Every servo lead, 30,000 a year, needs a marking near its plug that can be read without a lens, on a printed field of at least 11 × 19 mm. The lead is three loose 1 mm cores, 3 mm across when side by side, and two of them change places at this very spot, so the marking must also keep them together. It is fitted by hand after the plug, is handled at every installation, and must not slip along the cores.

The plug is already on, so nothing can be threaded over the lead: the marking has to wrap round it. Self-adhesive PET film, 0.1 mm thick, does that, takes print and survives handling. It is die cut. Only the neck is coated with adhesive, and that only up to 2 mm from the blade: on the blade and these last 2 mm, a single layer, it would stay bare and catch fingers and dirt.

The printed blade is 12.4 × 21.5 mm with 1.2 mm corners, which leaves a margin round the field. A full-width wrap would stiffen a long piece of lead, so a neck only 3.6 mm wide leads to the cores.

The neck curls to an inner radius of 1.5 mm, the 3 mm that the cores need side by side. It goes 270° round, then straight down to the neck, and folds outward onto it: 11.1 mm of strip in all. A plain curl of 335° takes 2 mm less, but its end stops just short of the neck and sticks to nothing. A round loop also touches the cores only along lines, so it can spring open and slip; the strip is therefore drawn tight by hand before its end is pressed down. The program shows it still round, with 2.4 mm lying on the neck. Drawn tight, it needs a good 7 mm to go round the cores, and the last 3 to 4 mm are pressed onto the neck, adhesive to adhesive. Between loop and blade lie 5.6 mm of neck, of which about 2 mm stay single beyond that lap, so the blade can be turned to be read.

The part in CadQuery (millimetres):

```python
"""Flag. Lies on the floor along +y; its neck is wrapped round the lead, which runs along x, and lapped onto itself.
The loop is shown round; in fitting it is drawn tight on the cores before the lap is pressed down."""

import math

import cadquery as cq

FILM_T = 0.1
FLAG_W, FLAG_L, FLAG_CORNER, NECK_W, NECK_L = 12.4, 21.5, 1.2, 3.6, 5.6
WRAP_R = 1.5
LAP_END = 3.9  # along the neck; makes the curled strip 11.1 long, enough to lap by 3 to 4 when drawn tight

wrap_outer = WRAP_R + FILM_T
wrap_z = WRAP_R + FILM_T
c45 = math.cos(math.radians(45))

flag = (
    cq.Workplane("XY", origin=(0, NECK_L, 0))
    .box(FLAG_W, FLAG_L, FILM_T, centered=(True, False, False))
    .edges("|Z")
    .fillet(FLAG_CORNER)
)
neck = cq.Workplane("XY").box(NECK_W, NECK_L, FILM_T, centered=(True, False, False))

strip = (
    cq.Workplane("YZ")
    .moveTo(0, 0)
    .threePointArc((-wrap_outer * c45, wrap_z + wrap_outer * c45), (wrap_outer, wrap_z))
    # end of the strip: down to the neck and along it
    .lineTo(wrap_outer, 2 * FILM_T)
    .lineTo(LAP_END, 2 * FILM_T)
    .lineTo(LAP_END, FILM_T)
    .lineTo(WRAP_R, FILM_T)
    .lineTo(WRAP_R, wrap_z)
    .threePointArc((-WRAP_R * c45, wrap_z + WRAP_R * c45), (0, FILM_T))
    .close()
    .extrude(NECK_W / 2, both=True)
)

result = flag.union(neck).union(strip)
```
